Please design the upper half of the skin round an undersea vehicle's tapering stern. It must lift straight off while the tail stays in place. Three a year.

Datum: hull axis, y = 0 at the middle of the forward frame, angles from the top.
- Forward: body skin of radius 700, which ends at y = -3 and grows 2 mm aft when warm. The frame's rim falls from radius 693.7 at y = 0 to 692.7 at y = 25, with M6 threads at y = 16, at ±9, ±32, ±55 and ±74°.
- Aft: frame rim of radius 468 at y = 1,136, M6 threads at y = 1,129, at ±22.5 and ±67.5°. The tail cone starts at y = 1,149, radius 468.
- Contents reach radius 684 to y = 175, 668 to 325, 636 to 547, 598 to 697, 555 to 847, 515 to 1,005 and 480 to 1,090. Beyond these steps, cables reach 661 to y = 385 and 492 to 1,030, and the ballast tank's ends fall from 592 at y = 697 to 559 at 850.
- A thruster's inlet ring, 315 across, comes through at y = 218, 45° to port. It is unscrewed and drawn outward before the half is lifted.
- On top, a mast has M6 screws at y = 475 and 620, and an 18 mm grommet at 525.

Seawater stands on both sides, so it sees only flow and handling.

With water on both sides the shell needs stiffness for handling, not pressure strength. I spin it in 4.76 mm 5052 aluminium, which forms well and takes paint. A full round is spun on one mandrel and slit, so the lower half comes from the same blank. The cut lies 1 mm above the middle plane, which leaves a 2 mm seam.

The outside leaves the body at a slope of 2° and steepens steadily to about 23°. It therefore slips off the mandrel and stays outside all the contents. The tightest place is y = 175, where the wall's inside has radius 684.8 and foam of 684 would leave only 0.8 mm. That is less than the 1.5 mm I allow for a straying shell, so I ask the foam's designer to trim the edge to radius 683 from y = 160 to 175. That leaves at least 1.8 mm, and the shell keeps its smooth line. At the small end the wall turns in to a flat lip about 30 mm wide, which keeps the half in shape after slitting.

The forward frame leaves 1.5 mm under the wall, for shims at each screw, since a spun shell strays. Twelve countersunk M6 holes keep the outside smooth; a countersink is 3.6 mm deep, so it stays within the wall. The inlet's opening is 318 mm, 1.5 mm clear all round. Two 6.6 mm holes and an 18 mm hole serve the mast.

The model, in OpenSCAD:

```openscad
/*
Upper aft shell.

y runs aft from the vehicle's nose, so the middle of the forward frame, the brief's y = 0, is at y = 5000 here (F6). x points to port, z up.
*/

$fn = 96;

HULL_R = 700;
SPUN = 4.76;
SEAM = 2;
F6 = 5000;
CONE_Y = 6136;
SHOULDER = 2;  // slope at which nose and tail leave the body, so that they slip off their mandrels
TAIL_ARCS = [[2000, 3], [6400, 4.5], [4400, 6], [3500, 8], [3000, 10], [2900, 12], [2850, 14], [2950, 16], [2900, 18], [2800, 20], [2850, 22], [2750, 24], [2800, 26], [2700, 28], [2750, 30], [2850, 32], [2900, 34], [3000, 36], [2900, 39]];  // radius, end slope
QUARTER_SCREWS = [9, 32, 55, 74];  // angles of the flush screws in a quarter of the round
CONE_SCREWS = [22.5, 67.5];
MAST_Y = 5430;
ROW = 16;
GROMMET_D = 18;
TUNNEL_OFF = 218;
INLET_HOLE = 318;
M6 = 6;
M6_CLEAR = 6.6;
FLUSH = 0.2;  // countersunk heads lie this far under the face

Y0 = F6 + SEAM / 2;
Y1 = CONE_Y + 12;
HOLE = 876;
TAIL_ROW = CONE_Y - 7;

ARC_STEPS = 5;
BEND_STEPS = 12;
eps = 0.5;

// Arcs of the meridian: [y, r, radius, start, end], with y and r of the centre
function meridian(y, r, start, arcs, k = 0) =
    k == len(arcs) ? [] :
    let (radius = arcs[k][0], end = arcs[k][1],
         cy = y - radius * sin(start), cr = r - radius * cos(start))
    concat([[cy, cr, radius, start, end]],
           meridian(cy + radius * sin(end), cr + radius * cos(end), end, arcs, k + 1));

TAIL = meridian(F6, HULL_R, SHOULDER, TAIL_ARCS);

function slope_on(arc, y, inset) =
    asin(max(-1, min(1, (y - arc[0]) / (arc[2] - inset))));

// Radius and slope of the hull at y, or of a surface that lies inset under it.
function station(y, inset = 0) =
    let (arc = [for (a = TAIL) if (slope_on(a, y, inset) <= a[4]) a][0],
         slope = slope_on(arc, y, inset))
    [arc[1] + (arc[2] - inset) * cos(slope), slope];

// The rim is square to the wall; both faces of the aft bend share one centre.
RIM_SLOPE = station(Y0, SPUN)[1];
BEND_R = 3 * SPUN;
BEND = station(Y1 - BEND_R, BEND_R);

function wall(inset) = concat(
    [for (a = TAIL)
        let (lo = max(RIM_SLOPE, a[3]), hi = min(BEND[1], a[4]))
        if (hi > lo)
            for (i = [0 : ARC_STEPS - 1])
                let (s = lo + (hi - lo) * i / ARC_STEPS)
                [a[1] + (a[2] - inset) * cos(s), a[0] + (a[2] - inset) * sin(s)]],
    [for (i = [0 : BEND_STEPS])
        let (s = BEND[1] + (90 - BEND[1]) * i / BEND_STEPS)
        [BEND[0] + (BEND_R - inset) * cos(s), Y1 - BEND_R + (BEND_R - inset) * sin(s)]]);

function reversed(points) = [for (i = [len(points) - 1 : -1 : 0]) points[i]];

module spun_section() {
    polygon(concat(
        wall(0),
        [[HOLE / 2, Y1], [HOLE / 2, Y1 - SPUN]],
        reversed(wall(SPUN))));
}

// A place that faces outward: its z points away from the hull's axis, its y aft.
module radial(y, angle, r = 0) {
    rotate([0, angle, 0]) translate([0, y, r]) children();
}

module on_skin(y, angle) {
    place = station(y);
    radial(y, angle, place[0]) rotate([-place[1], 0, 0]) children();
}

module plain(d) {
    translate([0, 0, -SPUN - 1]) cylinder(d = d, h = SPUN + 1 + eps);
}

module countersunk(lip = 0) {
    sink_r = (2.24 * M6 + 2 * FLUSH) / 2;
    clear_r = M6_CLEAR / 2;
    rotate_extrude()
        polygon([
            [0, -SPUN - 1],
            [clear_r, -SPUN - 1],
            [clear_r, clear_r - sink_r],
            [sink_r - lip, -lip],
            [sink_r - lip, eps],
            [0, eps]
        ]);
}

difference() {
    rotate([90, 0, 180])
        rotate_extrude(angle = 180, $fn = 360)
            spun_section();

    // Seam with the lower half
    translate([-HULL_R - 10, F6 - 10, -1])
        cube([2 * HULL_R + 20, Y1 - F6 + 20, SEAM / 2 + 1]);

    // Tunnel inlet
    radial(F6 + TUNNEL_OFF, 45, station(F6 + TUNNEL_OFF)[0])
        cylinder(d = INLET_HOLE, h = 200, center = true, $fn = 180);

    for (s = [1, -1]) {
        for (a = QUARTER_SCREWS) on_skin(F6 + ROW, s * a) countersunk();
        for (a = CONE_SCREWS) on_skin(TAIL_ROW, s * a) countersunk(0.1);
    }

    // Mast foot: screw, cable, screw
    for (y = [45, 190]) on_skin(MAST_Y + y, 0) plain(M6_CLEAR);
    on_skin(MAST_Y + 95, 0) plain(GROMMET_D);
}
```
